When a servo motor warms up, its aluminium bearing seat grows away from the front bearing, and the outer race could start to creep. This part clamps that race endways. The race is Ø52 outside and stands 0.2 mm proud of the hub around it; the turning inner race reaches Ø33.6. The hub has three M3 threads, evenly spaced on a 58.5 mm circle. Coil ends surround the place and leave Ø66 free, and the rotor starts 7 mm behind the race, with the 2.4 mm screw heads in between. One is used per motor, 20,000 a year.

A flat ring does the whole job, so it is blanked from S355 sheet, drilled and zinc plated. The outside is Ø65, half a millimetre clear of the coil ends all round. The Ø45 bore overlaps the race by 3.5 mm and stays well away from the turning inner one.

At 2.5 mm thick, ring and screw heads together take 4.9 mm, so 2.1 mm remains to the rotor. Since the race stands proud of the hub, the screws pull the ring onto the race and not onto the aluminium. The three Ø3.4 holes leave about 1.5 mm of steel to the rim. That is too little to punch cleanly, which is why they are drilled.

The model, in FreeCAD:

```python
"""Bearing retainer."""

from math import cos, radians, sin

import FreeCAD as App
import Part
from FreeCAD import Vector

ABUTMENT_D = 45
RETAINER_D = 65
RETAINER_T = 2.5
RETAINER_CIRCLE = 58.5
RETAINER_HOLE = 3.4


def polar(r, angle):
    return r * cos(radians(angle)), r * sin(radians(angle))


RETAINER_SCREWS = [polar(RETAINER_CIRCLE / 2, a) for a in (0, 120, 240)]


def make_ring(outside, inside, height):
    ring = Part.makeCylinder(outside / 2, height)
    return ring.cut(Part.makeCylinder(inside / 2, height))


retainer = make_ring(RETAINER_D, ABUTMENT_D, RETAINER_T)
for x, y in RETAINER_SCREWS:
    hole = Part.makeCylinder(RETAINER_HOLE / 2, RETAINER_T + 2, Vector(x, y, -1))
    retainer = retainer.cut(hole)

result = retainer
Part.show(result)
```
